This crosspiece sits on the end of a push rod and carries the rail of a free slide, at right angles to the rod. Twelve a year.

Datum: the middle of the rail's seat; x along the rail, z away from the rod.
- Rail: 12 mm wide, 135 long, five M3 screws at 25 mm. Its carriage is 45.4 mm long and must stop softly at both ends, on bought pads 2 mm thick.
- Rod: its end, 48 × 12 mm, is at z = −8.
- Room: from the rod's middle, 80 mm on one side and 70 mm on the other. Some legs are mirrored, and one part must serve all.
- A switch travels with the carriage, its beam 26.7 mm from the carriage's middle. Its slot, 5 mm wide, spans z = 13.4 to 21.4. It must trip 2 mm before the carriage meets a pad.
- Collision: 212 N sideways at z = 124.

Rail, two pads and 1 mm of play need 140 mm between end stops. With 4 mm horns the bar is 148 mm long. That does not fit within 70 mm of the rod's middle, so the rod's seat lies 5 mm off centre: 79 mm on one side, 69 on the other. Turned round, the same bar suits the mirrored legs.

At the pad, the carriage's middle is 22.7 + 2 = 24.7 mm from the horn's face. A beam at 26.7 mm reaches that face 2 mm earlier, so a 3 mm fin stands flush on the horn. Both horns have one, as either may face the switch.

The bar is milled from 6061-T6. Low shoulders locate the rail, and a 1 mm deep seat locates the rod. Two M4 screws, sunk under the rail between its threads, hold the rod. Tipping over half its thickness loads each with 212 × 132 / 6 / 2 = 2.3 kN, which an M4 bears.

CAD program (build123d, mm):

```python
"""Rod bar."""

import math
from build123d import *

UP = Vector(0, 0, 1)
BELOW = (Align.CENTER, Align.CENTER, Align.MAX)
SIDES = (-1, 1)
PITCH = {3: 0.5, 4: 0.7, 5: 0.8, 6: 1, 8: 1.25}
TAP_DRILL = {3: 2.5, 4: 3.3, 5: 4.2, 6: 5, 8: 6.8}
CLEARANCE = {3: 3.4, 4: 4.5, 5: 5.5, 6: 6.6, 8: 9}
COUNTERBORE = {3: 6, 4: 7.5, 5: 9.5, 6: 11, 8: 14}
PLAY = 0.06  # of a part in its milled seat
SLIDE = dict(width=12, height=8, waist=10, pitch=25, count=5, sink=4.5, top=13, gap=3,
             carriage_w=27, carriage_l=45.4, block_l=32.4, holes=(20, 20), deep=3.5)
FIRST_SLIDE = dict(SLIDE, length=135)  # on the rod bar
SECOND_SLIDE = dict(SLIDE, length=151, count=6, end=5.5)  # a longer rail, on another part
SHOULDER_H = 1.5
RUN_OUT = 12  # between a seat's shoulders and the face that ends it
ROD_W = 48
BAR_W, HORN_T, HORN_H = 18, 4, 12
BUMPER_T = 2


def horn_gap(slide):
    return slide["length"] + 2 * BUMPER_T + 1


ROD_BAR_L, CROSS_BAR_L = (horn_gap(slide) + 2 * HORN_T for slide in (FIRST_SLIDE, SECOND_SLIDE))
BAR_OFFSET = 5  # from the bar's middle to the rod's
CRANK = 7  # here it only widens the cuts across the bar
ROD_BAR_T = 9
ROD_BAR_SINK = 4.5
PAD_W = BAR_W + 2 * CRANK
SEAT = 1  # depth of a locating seat
BAR_SCREW = SLIDE["pitch"] / 2
BAR_SCREWS = [(BAR_OFFSET + s * BAR_SCREW, 0, 0) for s in SIDES]
FIN_W, FIN_H = 3, 7


def facing(points, way):
    """A place at each point, its z pointing that way."""
    return [Plane(Vector(p), z_dir=way).location for p in points]


def bore(points, face, d, depth, lead=0):
    """Round holes into a face that looks that way, with a lead-in chamfer."""
    with Locations(*facing(points, face)):
        Cylinder(d / 2, depth, align=BELOW, mode=Mode.SUBTRACT)
        if lead:
            Cone(d / 2, d / 2 + lead, lead, align=BELOW, mode=Mode.SUBTRACT)


def tapped(points, face, m, depth, through=False):
    """Tapped holes; blind ones are drilled three pitches deeper."""
    bore(points, face, m, depth)
    if not through:
        bore(points, face, TAP_DRILL[m], depth + math.ceil(3 * PITCH[m]))


def counterbored(points, face, m, length, sink):
    bore(points, face, CLEARANCE[m], length)
    bore(points, face, COUNTERBORE[m], sink)


def block(x, y, z, mode=Mode.ADD):
    """A box between two x, two y and two z."""
    with Locations((sum(x) / 2, sum(y) / 2, sum(z) / 2)):
        Box(abs(x[1] - x[0]), abs(y[1] - y[0]), abs(z[1] - z[0]), mode=mode)


def span(size):
    return -size / 2, size / 2


def rail_holes(rail, z=0):
    first = rail["end"] - rail["length"] / 2 if "end" in rail else -rail["pitch"] * (rail["count"] - 1) / 2
    return [(first + rail["pitch"] * k, 0, z) for k in range(rail["count"])]


def rail_seat(slide):
    """Cuts a bar down to the seat of a free slide's rail (z = 0); the horns that stay carry the bumpers."""
    across, gap = span(2 * PAD_W), horn_gap(slide)
    block(span(gap), across, (SHOULDER_H, HORN_H), Mode.SUBTRACT)
    block(span(gap), span(SLIDE["width"] + PLAY), (0, HORN_H), Mode.SUBTRACT)
    for s in SIDES:
        block((s * (gap / 2 - RUN_OUT), s * gap / 2), across, (0, HORN_H), Mode.SUBTRACT)


with BuildPart() as bar:
    block(span(ROD_BAR_L), span(BAR_W), (-ROD_BAR_T, HORN_H))
    rail_seat(FIRST_SLIDE)
    for s in SIDES:  # either horn can face the switch
        block((s * (ROD_BAR_L / 2 - HORN_T), s * ROD_BAR_L / 2), span(FIN_W), (HORN_H, HORN_H + FIN_H))
    block([BAR_OFFSET + x for x in span(ROD_W + PLAY)], span(BAR_W), (-ROD_BAR_T, SEAT - ROD_BAR_T), Mode.SUBTRACT)
    tapped(rail_holes(SLIDE), UP, 3, ROD_BAR_T, through=True)
    counterbored(BAR_SCREWS, UP, 4, ROD_BAR_T, ROD_BAR_SINK)

result = bar.part
```
